A pipette measures its dose by how far this piston moves through a fixed O-ring of 8 mm bore. Heights are taken from the piston's lower end at its zero position: the O-ring lies from 26.7 to 28.2, and the piston rises 24.7 mm, with 1 mm more to a hard stop, and drops 3 mm onto a ledge with a 6.4 mm hole. A magnetic steel head, with a 7.03 mm shank 3.5 mm long, is pressed into its upper end. The head's flange rests at 42. A magnet holds the head with as little as 7 N against up to 3.3 N of seal drag, so the piston should be light. It meets sample vapour, is steamed at 121 °C and must not wear the seal. Make 10,000 a year.

Volume follows the diameter squared, so the piston needs a true cylinder and a smooth surface. It is turned from 316 stainless, then ground centreless and polished. 316 resists steam and most vapours.

A solid piston 42 mm long would weigh 17 g. A 6.8 mm bore leaves a 0.6 mm wall and brings it down to about 5 g, which eases the magnet's hold in a knock. The lower end stays closed by a 1.5 mm floor, because the air cushion pushes on it. The bore ends in a drill's cone.

At the top a 7.0 mm seat, 4 mm deep, takes the head's shank with 0.03 mm of press.

The lower edge is tapered over 0.8 mm from 7.4 mm, so it enters the O-ring without cutting it. The end still lands on the ledge round its 6.4 mm hole.

CAD program (OpenSCAD, mm):

```openscad
// Piston.

$fn = 96;

PISTON_D = 8;
PISTON_L = 42;
PISTON_BORE = 6.8;
PISTON_FLOOR = 1.5;
HEAD_SEAT = [7, 4];

// Half a section through a round piece, from [diameter, z].
module profile(points) {
    polygon([for (p = points) [p[0] / 2, p[1]]]);
}

module piston() {
    cone = PISTON_FLOOR + PISTON_BORE / 2 / tan(70);
    seat = HEAD_SEAT[0];
    sunk = HEAD_SEAT[1];

    rotate_extrude()
        profile([
            [0, 0],
            [PISTON_D - 0.6, 0],
            [PISTON_D, 0.8],
            [PISTON_D, PISTON_L],
            [seat, PISTON_L],
            [seat, PISTON_L - sunk],
            [PISTON_BORE, PISTON_L - sunk],
            [PISTON_BORE, cone],
            [0, PISTON_FLOOR]
        ]);
}

piston();
```
